- Closes the inner end of a drone's hollow arm root, where the harness enters the body. It keeps spray out and takes the pull of the folding arm off the plugs.
- Seat: a plain 50 mm bore with a 1 mm chamfer at its mouth, straight for 48 mm.
- Through it, as (across, up) from the bore's axis in mm:
  - four 6 mm power wires at (-10.5, -7), (-3.5, -9), (2.5, -4.5), (3, 3)
  - two 3 mm leads at (-7, 10), (-2, 9.5)
  - one 4 mm lead at (-4.5, 0.5)
  - one 8 mm hose at (-13, 3)
- The wires already have plugs on when they are laid in.
- The arm folds through 90° and tugs at the harness each time.
- Water, fertiliser and crop chemicals; 0 to 40 °C.
- 4,000 a year.

Eight lines of four sizes have to be gripped and sealed at once, so I use one solid rubber plug with a hole for each. EPDM stands water and fertiliser, but the oils and solvents in many crop chemicals swell and soften it. So the plug is moulded in FKM, the usual rubber for sprayer seals.

The plug is 53 mm across for a 50 mm bore. That squeeze holds it in place without a fastener and presses the rubber inward on the lines. Only the middle 6 mm of its 12 mm length has the full diameter. Both ends taper to 48 mm, so it starts into the bore by hand.

Each hole is 0.2 mm under its line: 5.8, 2.8, 3.8 and 7.8 mm. The grip takes the tug of the fold.

Plugs don't pass such holes, so the fitter slits the rubber from the rim to each hole as he lays the harness in. The bore then squeezes the slits shut. The piece is pressed in a closed mould on eight core pins.

The part in build123d (millimetres):

```python
"""Harness seal."""

from functools import cache
from build123d import *

ROOT_BORE = 50
WAY_Y = -5
SEAL_L, SEAL_D = 12, ROOT_BORE + 3  # grips the harness where it enters the root
ARM_WAYS, SIGNAL_WAYS, LAMP_AT_FOLD, HOSE_WAY = [(-5.5, -7), (1.5, -9), (7.5, -4.5), (8, 3)], [(-2, 10), (3, 9.5)], (0.5, 0.5), (-8, 3)  # power wires, leads and hose: across from WAY_Y, which is itself measured from the bore's axis, and up
POWER_D = 6
SIGNAL_D = 3
LAMP_LEAD_D = 4
HOSE_D = 8


def turned(profile, axis=Axis.Z):
    """A body of revolution from (radius, place along the axis) corners."""
    points = [(r, 0, z) if axis == Axis.Z else (z, r, 0) for r, z in profile]
    return Solid.revolve(Face(Wire.make_polygon(points)), 360, axis)


def rod(start, way, d, length):
    return Solid.make_cylinder(d / 2, length, Plane(start, z_dir=way))


@cache
def make_harness_seal():
    # Takes the pull of the fold off the plugs, and keeps spray out of the body
    # It is slit from the rim to each hole as the harness is laid in
    # Moulded in FKM: the oils and solvents in many crop chemicals swell EPDM
    r, end = SEAL_D / 2, SEAL_L / 2
    ways = [*((at, POWER_D) for at in ARM_WAYS), *((at, SIGNAL_D) for at in SIGNAL_WAYS), (LAMP_AT_FOLD, LAMP_LEAD_D), (HOSE_WAY, HOSE_D)]
    with BuildPart() as part:
        add(turned([(0, -end), (r - 2.5, -end), (r, 3 - end), (r, end - 3), (r - 2.5, end), (0, end)], Axis.X))
        add([rod((-end, WAY_Y + y, z), (1, 0, 0), d - 0.2, SEAL_L) for (y, z), d in ways], mode=Mode.SUBTRACT)
    return part.part


result = make_harness_seal()
```
